The head of a toy robot is turned by a small brushed motor, size 130, through a worm. Please design the worm.

All distances start at the motor's front face. The shaft is 2.0 mm thick and 9 mm long; a bearing boss round it, 6.1 mm across, stands out 1.6 mm. The mating wheel has 30 straight teeth of module 0.5 at 20 degrees, 2.4 mm thick. At the pitch circle each tooth is 0.54 mm across, 0.25 mm less than standard, to leave room for the slant of the thread. Its axis crosses 11.0 mm along, 10.0 mm to the side of the shaft. A wall stands at 19.5 mm.

One motor turn must move the wheel by one tooth. With the power off, the wheel must not drive the worm back; it can push along the shaft with 0.5 N. It runs at about 7,200 rpm, greased, in short bursts. Quantity: 100,000 a year.

One tooth per turn means a single start with a lead of π × 0.5 = 1.57 mm. The wheel's pitch radius is 7.5 mm, which leaves 2.5 mm for the worm. The lead angle is then atan(1.57 / 15.7) = 5.7 degrees. To hold by itself, the thread needs a friction coefficient of tan 5.7° × cos 20° = 0.094. Dry acetal on acetal has about 0.2, but greased it may fall below 0.094, so the motor must help. Even with no friction in the thread, 0.5 N turns the shaft with only 0.5 × 1.57 / 2π = 0.125 mN m. Where the flanks are trimmed for the mould, the push can bear on the end of a wheel tooth, 1.2 mm beside the shaft's axis. The flank's own turn lengthens this lever to as much as 1.34 mm, which gives 0.5 × tan 20° × 1.34 = 0.24 mN m. The brushes and magnets of a motor this size drag with about 0.25 mN m, so the worm holds. At the trimmed spots there is hardly any margin, but just past each of them the push has no leverage at all.

It is moulded in acetal, in a mould that parts through the axis. The 20 degree flanks are much steeper than the lead, so most of the thread releases. Beside the parting line a plain thread does not: its slant makes the flanks catch there by up to 0.04 mm. So within 37 degrees of the line they are trimmed, by up to 0.05 mm, and run straight along the pull. The trim also leaves small flats in the thread's root, 0.12 mm deep. Twice a turn the wheel lags there by up to 0.04 mm, or 0.3 degrees, which hardly shows in a turning head.

The thread runs from 5.5 to 16 mm. The wheel's teeth can touch it between 7.1 and 14.9, so contact never reaches an end. A plain neck fills the space back to 2.2 mm, clear of the motor's boss.

The bore is 1.94 mm for a press on the shaft and stops at 9.5 mm. Beyond that the worm is solid, which stiffens the part that overhangs the shaft.

The model, in CadQuery:

```python
"""Worm. One start, right hand; origin on the motor's face, along its shaft."""

from math import pi, radians, tan
import cadquery as cq

PIN_SEAT = 1.94
MODULE = 0.5
MOTOR_SHAFT = 9
WORM_R = 2.5
WORM_L = (5.5, 16)

WORM_LEAD = pi * MODULE

start, end = WORM_L
tip, root, flank = WORM_R + MODULE, WORM_R - 1.25 * MODULE, tan(radians(20))


def gap(r):
    return WORM_LEAD / 4 + 0.03 + (r - WORM_R) * flank


def section(inner, outer, y=0):
    return (
        cq.Workplane("XZ", origin=(0, y, 0))
        .polyline([(inner, -gap(inner)), (outer, -gap(outer)), (outer, gap(outer)), (inner, gap(inner))])
        .close()
    )


helix = cq.Wire.makeHelix(WORM_LEAD, WORM_LEAD, WORM_R)
groove = section(root, tip + 0.1).sweep(helix, isFrenet=True)
low = root - 0.12  # a plain thread's flanks catch from here outward
release = section(low, tip + 0.1, tip).extrude(2 * tip)
left, right = (
    release.rotate((0, 0, 0), (0, 0, 1), 360 * turn).translate((0, 0, turn * WORM_LEAD)) for turn in (0.25, 0.75)
)
releases = left.union(right)

part = cq.Workplane("XY", origin=(0, 0, 2.2)).circle(tip).extrude(end - 2.2)
for k in range(3, 12):
    part = part.cut(groove.translate((0, 0, (k - 1) * WORM_LEAD)))
    # The mould parts at x = 0; there the groove also runs straight along the pull
    part = part.cut(releases.translate((0, 0, (k - 1) * WORM_LEAD)))
part = part.cut(cq.Workplane("XY").circle(2 * tip).extrude(start))

shank = cq.Workplane("XY", origin=(0, 0, 2.2)).circle(root - 0.025).extrude(start - 2.2)
worm_bore = cq.Workplane("XY", origin=(0, 0, 2)).circle(PIN_SEAT / 2).extrude(MOTOR_SHAFT + 0.5 - 2)

result = part.union(shank).cut(worm_bore)
```
